Lamps and fans on the robot's end panels need a rail round them. Your piece covers one side of a panel, from its centre line outward. Take as datum the panel's centre line at the height of its lamps' centres, 54 below the panel's top edge. The rail's axis runs 15 in front of the panel's face.

- At the centre line it joins the opposite side's rail, at heights of +53 and −53.
- Two steel supports, one each side, stand 90 high between the upper and lower runs. Their outer faces are 111 from the centre.
- Inside the rail lie lamps of 76 diameter, centred 178 out, and markers reaching 234 out.
- Panel screws with 7.6 mm heads lie 41 above the datum, and must stay reachable with a straight key.
- Stay within 290 of the centre, the width over the wheels.
- Worst load: 500 N toward the panel at the outermost point.

Outdoors, often knocked. Four a robot: 480 a year.

A U of 16 mm steel tube fits all this: two runs at ±53 mm joined by an upright at 273, with 32 mm bends. The inside edges lie at ±45 mm, so the lamps fit and the screw heads, which reach 44.8, stay free for the key. Outermost it measures 281 mm, inside the wheels' width.

The knock decides the wall. From support to end is 162 mm, and both runs share 500 × 162 = 81 N m. With a 1.2 mm wall each has 192 mm³, which gives 211 MPa. S235 yields at 235, and a 1.0 mm wall would see 243.

Tube bending suits 480 a year, with one radius for both bends, twice the tube's diameter. A closed loop can't be bent in one go, so the ends stop square at the centre line, where two pieces are butt-welded. Each takes about 625 mm of tube.

The part in CadQuery (millimetres):

```python
"""Guard half. The origin lies in the plane of the tube's axis, 15 in front of the panel's face; x runs outward, y up."""

import cadquery as cq

GUARD_X = 273
GUARD_H = 53
GUARD_D = 16
GUARD_WALL = 1.2
GUARD_R = 32

path = (
    cq.Workplane("XY")
    .moveTo(0, GUARD_H)
    .lineTo(GUARD_X - GUARD_R, GUARD_H)
    .tangentArcPoint((GUARD_X, GUARD_H - GUARD_R), relative=False)
    .lineTo(GUARD_X, -GUARD_H + GUARD_R)
    .tangentArcPoint((GUARD_X - GUARD_R, -GUARD_H), relative=False)
    .lineTo(0, -GUARD_H)
)

guard = (
    cq.Workplane("YZ", origin=(0, GUARD_H, 0))
    .circle(GUARD_D / 2)
    .circle(GUARD_D / 2 - GUARD_WALL)
    .sweep(path)
)

result = guard
```
